- The upright screw in one leg of a mobile conveyor. It stands on the castor's foot and sets height over 200 mm without turning.
- Heights are from the foot plate's underside, at lowest / highest setting.
- Foot plate: 5 thick, hole 24.2; the castor lies flat beneath.
- Nut, Tr28 x 5: 300 to 325 / 500 to 525.
- Bushes, bore 28.3: lower 45 to 75 / 245 to 275; upper 326 to 355 / 526 to 555.
- A guide screw's 6 mm dog, tip 10.5 from the axis, at 88 / 288, must stop rotation and end the travel.
- A collar of 27.9 bore is pressed on at 5 to 37.
- Load: 750 N down. Crossing a 10 mm sill at full height adds 200 N m of bending at the lower bush, falling to nil at the upper.
- Hosed daily; 120 a year.

The stem is turned from 28 mm stainless 304 bar, so its plain length runs in the lower bush as it is. It reaches 565 mm up, which keeps the upper bush filled at full height with 10 mm to spare.

The top 260 mm is threaded. Below the thread is a relief of 22.3 mm diameter, the weakest place. At the sill it sees 200 x 238 / 281 = 169 N m; over 1,089 mm³ that is 155 N/mm². This is close enough to the yield of 304 that I round the relief's corners to 3 mm.

A milled keyway, 6.4 wide and 4 deep, takes the dog. It is 206 long, the travel plus the dog, so its ends are the stops. It finishes 7 mm short of the relief.

A 24 mm spigot centres the stem in the foot plate and stops 2 mm short of the underside. That leaves room for a plug weld, dressed flush for the castor.

The part in build123d (millimetres):

```python
"""Stem. The guide screw's dog runs in a keyway in the plain length, whose ends limit the travel. The origin is under the foot bracket."""

import math
from build123d import *

PLATE = 5
SLIP = 0.2  # play of a pin or spigot in a cut hole
EDGE = 0.5  # chamfer of turned ends and mouths
CASTOR_H = 190
STEM_D, STEM_LEAD, STEM_L, STEM_THREAD_L = 28, 5, 565, 260  # Tr28 x 5, ISO 2904
STEM_RELIEF, STEM_RELIEF_R = 4, 3  # floor and corner radius of the thread relief
TR_DEPTH, TR_ROOT, TR_ANGLE = 2.75, 1.8, 30  # the groove of screw and nut; it leaves 0.2 of backlash
TR_LEAD_IN = 3
STEM_CORE = STEM_D - 2 * TR_DEPTH
LEG_LOWER, LEG_RAISE = 150, 50  # belt height 1000 to 1200
STEM_SPIGOT = (24, 3)  # fillet welded above, plug welded below and dressed flush
GUIDE_SCREW_Z = 428
DOG = (6, 4)
STEM_KEYWAY, STEM_KEYWAY_DEPTH = (LEG_LOWER + LEG_RAISE + DOG[0], DOG[0] + 0.4), 4
STEM_KEYWAY_Z = GUIDE_SCREW_Z - CASTOR_H + (LEG_RAISE - LEG_LOWER) / 2
LOW, HIGH = (Align.CENTER, Align.CENTER, Align.MIN), (Align.CENTER, Align.CENTER, Align.MAX)


def thread_turn(root_r, way):
    """One turn of the trapezoidal groove, rising from +x at z = 0; it opens outward (way 1) or inward (-1)."""
    reach = TR_DEPTH + 0.3
    mouth = TR_ROOT / 2 + reach * math.tan(math.radians(TR_ANGLE / 2))
    with BuildPart() as part:
        with BuildLine():
            Helix(STEM_LEAD, STEM_LEAD, root_r)
        with BuildSketch(Plane.XZ):
            Polygon(*[(root_r, TR_ROOT / 2), (root_r, -TR_ROOT / 2), (root_r + way * reach, -mouth), (root_r + way * reach, mouth)][::way], align=None)
        sweep(is_frenet=True)
    return part.part


def stem_blank():
    with BuildPart() as part:
        with Locations(Pos(0, 0, PLATE) * Rot(0, 0, -90)):
            Cylinder(STEM_D / 2, STEM_L - PLATE, align=LOW)
            Cylinder(STEM_SPIGOT[0] / 2, STEM_SPIGOT[1], align=HIGH)
        chamfer(part.edges().sort_by(Axis.Z)[-1], TR_LEAD_IN)
        chamfer(part.edges().sort_by(Axis.Z)[0], EDGE)
        with BuildSketch(Plane.YZ):
            with Locations((-(STEM_CORE - SLIP) / 2 - STEM_RELIEF_R, STEM_L - STEM_THREAD_L - STEM_RELIEF / 2)):
                SlotCenterToCenter(STEM_RELIEF, 2 * STEM_RELIEF_R, rotation=90)
        revolve(axis=Axis.Z, mode=Mode.SUBTRACT)
    return part.part


groove = thread_turn(STEM_CORE / 2, 1)
turns = [(0, 0, STEM_L - turn * STEM_LEAD) for turn in range(STEM_THREAD_L // STEM_LEAD + 1)]
with BuildPart() as part:
    add(stem_blank())
    for apart in (turns[::2], turns[1::2]):
        with Locations(*apart):
            add(groove, mode=Mode.SUBTRACT, clean=False)
    with BuildSketch(Plane.XZ.offset(-STEM_D / 2)):
        with Locations((0, STEM_KEYWAY_Z)):
            SlotOverall(*STEM_KEYWAY, rotation=90)
    extrude(amount=STEM_KEYWAY_DEPTH, both=True, mode=Mode.SUBTRACT, clean=False)

result = part.part
```
